A baby bath drains through a round seat, 21 mm across and 4.5 mm long, which opens below into a 22.4 mm bore. Above the seat is a flat-bottomed well, 42 mm wide and 4 mm deep, that reaches 51 mm from the drain's centre on one side and 21 mm on the other. The closure must seal under 120 mm of water at 37 °C, lie no higher than the well, since a child may sit on it, and lift out with wet fingers. It is loose, so it mustn't fit a 31.7 mm small-parts cylinder. One for each bath: 30,000 a year.

A soft bung seals a plain moulded seat without a separate ring, so the plug is one piece of TPE. Its bung is 21.5 mm across, 0.5 mm tight in the seat, and hollow with a 2 mm wall, so it squeezes in easily. A bead 0.35 mm high snaps out below the seat and still clears the 22.4 mm bore. The lower end narrows to lead it in.

The flange is 36 mm across and 4 mm thick, flush with the top of the well. A tongue 20 mm wide runs out over the well's long side, which makes the plug 54 mm long; its 36 mm width already keeps it out of the cylinder. The tongue is only 2 mm thick and lies in the upper half, so there are 2 mm under it, and 15 mm of open well beyond its tip for a finger.

The mould parts under the tongue, so that no parting line crosses the seal.

The part in FreeCAD (millimetres):

```python
"""Plug. A hollow bung with a flange, a flat tongue to lift it by, and a bead that snaps under the seat."""

import FreeCAD as App
import Part
from FreeCAD import Vector

FLOOR_Z = 713
DRAIN_D = 21
SEAT_H = 4.5
WELL_Z = 709
PLUG_D, PLUG_T, PLUG_WALL, PLUG_DEEP, PLUG_TIGHT, BEAD_H = 36, FLOOR_Z - WELL_Z, 2, 8.3, 0.5, 0.35  # drain plug
PLUG_CORE, PULL_L, PULL_W, PULL_T = 1.5, 36, 20, 2  # its hollow and its tongue

r = (DRAIN_D + PLUG_TIGHT) / 2
bead = [(r + BEAD_H, -SEAT_H - 1.5), (r + BEAD_H, -SEAT_H - 1), (r, -SEAT_H - 0.2)]
bung = [(0, PLUG_CORE), (r - PLUG_WALL, PLUG_CORE), (r - PLUG_WALL + 0.15, -PLUG_DEEP), (r - 1, -PLUG_DEEP), *bead, (r, 0)]
profile = [*bung, (PLUG_D / 2, 0), (PLUG_D / 2, PLUG_T - PULL_T), (0, PLUG_T - PULL_T)]
outline = Part.makePolygon([Vector(x, 0, z) for x, z in [*profile, profile[0]]])
plug = Part.Face(outline).revolve(Vector(0, 0, 0), Vector(0, 0, 1), 360)

z = PLUG_T - PULL_T
half = PULL_W / 2
a, b = Vector(0, half, z), Vector(half - PULL_L, half, z)
c, d = Vector(half - PULL_L, -half, z), Vector(0, -half, z)
tongue = Part.Face(
    Part.Wire(
        [
            Part.LineSegment(a, b).toShape(),
            Part.Arc(b, Vector(-PULL_L, 0, z), c).toShape(),
            Part.LineSegment(c, d).toShape(),
            Part.LineSegment(d, a).toShape(),
        ]
    )
).extrude(Vector(0, 0, PULL_T))

top = Part.makeCylinder(PLUG_D / 2, PULL_T, Vector(0, 0, z)).fuse(tongue).removeSplitter()
corners = [e for e in top.Edges if e.BoundBox.ZLength > PULL_T / 2 and -PLUG_D / 2 < e.CenterOfMass.x < 0]
top = top.makeFillet(5, corners)

result = plug.fuse(top).removeSplitter()
top_face = max(result.Faces, key=lambda f: f.CenterOfMass.z)
result = result.makeFillet(1.2, top_face.Edges)
Part.show(result)
```
